Dust on an encoder's glass disc causes lost counts, so the space between its base and its main board must be closed. The same piece steadies the light source. Depths are below the board's underside, centred on the shaft.
- Main board: 40 mm across; this piece hangs from it and unplugs with it.
- Base: rim 40 mm across, top at 11 mm, with a rebate outside 37.2 mm diameter down to 12 mm; a notch 4.4 mm wide at +y fixes the angle. The base may sit off centre slightly.
- Light source: can 4.7 mm across with a 5.4 mm rim, at (0, −11), rim 0.5 to 0.9 mm deep, lens tip at 5.9 mm.
- Disc: 26 mm across, turning, top at 7 mm.
- Posts of 4.9 mm at (±15.9, 0); a socket of 3.4 × 6.4 mm at radius 15.6 mm, 308°.
- Surrounding cover: 42 mm clear.
- 30,000 a year.

A thin cylinder with a pocket inside is an easy moulding, and PBT-GF30 holds its shape well enough for a part that only shields and steadies. The wall is about 1.2 mm at its lower edge and thickens to 1.45 mm at the board, which gives draft both inside and out.

The ring is 11.8 mm deep. It enters the base's rebate by 0.8 mm and stops 0.2 mm above its floor, so it never holds the board off its posts. With 0.2 mm of radial play it also tolerates a base that sits slightly off centre. The lap makes dust turn two corners without a rubber seal.

The light source sits in a 4.8 mm bore, 0.05 mm clear all round, in a boss joined to the wall by two 1.2 mm webs. The boss ends at 4.5 mm, which leaves 2.5 mm to the turning disc. A tapered key inside the wall finds the base's notch.

The part in CadQuery (millimetres):

```python
"""Dust ring. Bonded under the main board, it laps the base against dust and holds the emitter over the disc's tracks. Its top is at z = 0."""

import cadquery as cq

ENCODER_R, BASE_T, RING_WALL = 20, 2.4, 1.2
TRACK_R = 11
EMITTER_D = 4.7
EMITTER_RIM_D = 5.4
RING_PLAY = 0.2
MAIN_BOARD_H = 13.4

REBATE_H = 1
KEYWAY_AT, KEYWAY_W = (0, ENCODER_R - RING_WALL), 4  # a notch in the base clocks the dust ring
RING_H = MAIN_BOARD_H - BASE_T + REBATE_H - RING_PLAY
POCKET_H = 4.5

ring = (
    cq.Workplane("XZ")
    .polyline([(ENCODER_R - RING_WALL, -RING_H), (ENCODER_R - 0.05, -RING_H), (ENCODER_R + 0.1, 0), (ENCODER_R - RING_WALL - 0.15, 0)])
    .close()
    .revolve(360, (0, 0, 0), (0, 1, 0))
    .copyWorkplane(cq.Workplane("XY"))
    .pushPoints([(0, -TRACK_R)])
    .circle(EMITTER_RIM_D / 2 + 1.2)
    .extrude(-POCKET_H)
    .pushPoints([(1.6, -TRACK_R - 5), (-1.6, -TRACK_R - 5)])
    .rect(1.2, 6.4)
    .extrude(-POCKET_H)
    .pushPoints([KEYWAY_AT])
    .rect(KEYWAY_W + 0.25, 1.9)
    .extrude(-RING_H, taper=0.6)
    .pushPoints([(0, -TRACK_R)])
    .cboreHole(EMITTER_D + 0.1, EMITTER_RIM_D + 0.3, 1.5)
)

result = ring
```
